Please design the pivot between a gripper's motor-driven crank and its finger. There is one in each robot arm, 1,000 a year.

Work down from the crank's underside. The crank is 3.2 mm thick, with a 3 mm hole, and must be fixed to the pivot. Directly below it the finger, also 3.2 mm thick, turns on the pivot in a reamed 5 mm hole. It must run freely but not wobble, since play shows at the fingertip. Nothing else hangs on this pivot, because the motor is in the way of a second link. Still, it should take the same 4-40 × 5/8 inch screw (15.9 mm) from above and the same dome nut below, with 4 mm of thread, as the gripper's other pivots. Their nuts sit 9.8 mm below the crank.

The finger presses sideways with up to 35 N when the motor stalls. Nothing should turn on a thread. The crank is assembled before the nut goes on.

The finger needs a smooth, exact journal, so the bush is turned from 6061 bar and tapped in the same set-up, which keeps journal and thread in line.

The journal is 4.94 mm across, 0.06 mm under the finger's hole, and 3.5 mm long, which leaves the finger 0.3 mm of float. Pressure is low: 35 / (4.94 × 3.2) = 2.2 MPa. Below it the bush steps out to 6.4 mm, and this shoulder keeps the finger up against the crank.

The shoulder runs on to a total length of 9.8 mm and so fills the place of the missing link. The screw then passes 3.2 + 9.8 = 13 mm and enters the nut by 2.9 mm, short of the nut's 4 mm.

The bore is threaded 4-40 right through. The screw fixes the bush to the crank before the nut is on, and the finger turns on the journal alone. A 0.3 mm chamfer leads the journal into the finger.

The part in FreeCAD (millimetres):

```python
"""Long pivot bush. For the driven crank, where the servo leaves no room for a lower link.
Drawn upside down: z = 0 is the crank's underside, and +z points down toward the nut."""

import FreeCAD as App
import Part
from FreeCAD import Vector

SHEET = 3.2  # 1/8 inch polycarbonate
THREAD = 2.84
LINK_W = 6.4
BUSH_HOLE, BUSH_L, BUSH_EDGE = 5, 6.6, 0.3
BUSH_PLAY, BUSH_FLOAT = 0.06, 0.3  # in the reamed hole, and along it
BUSH_D, BUSH_JOURNAL, LONG_BUSH_L = BUSH_HOLE - BUSH_PLAY, SHEET + BUSH_FLOAT, BUSH_L + SHEET
length = LONG_BUSH_L

bush = Part.makeCylinder(BUSH_D / 2, BUSH_JOURNAL)
bush = bush.makeChamfer(BUSH_EDGE, [e for e in bush.Edges if abs(e.CenterOfMass.z) < 1e-6])
bush = bush.fuse(Part.makeCylinder(LINK_W / 2, length - BUSH_JOURNAL, Vector(0, 0, BUSH_JOURNAL)))
bush = bush.cut(Part.makeCylinder(THREAD / 2, length + 2, Vector(0, 0, -1)))

result = bush.removeSplitter()
Part.show(result)
```
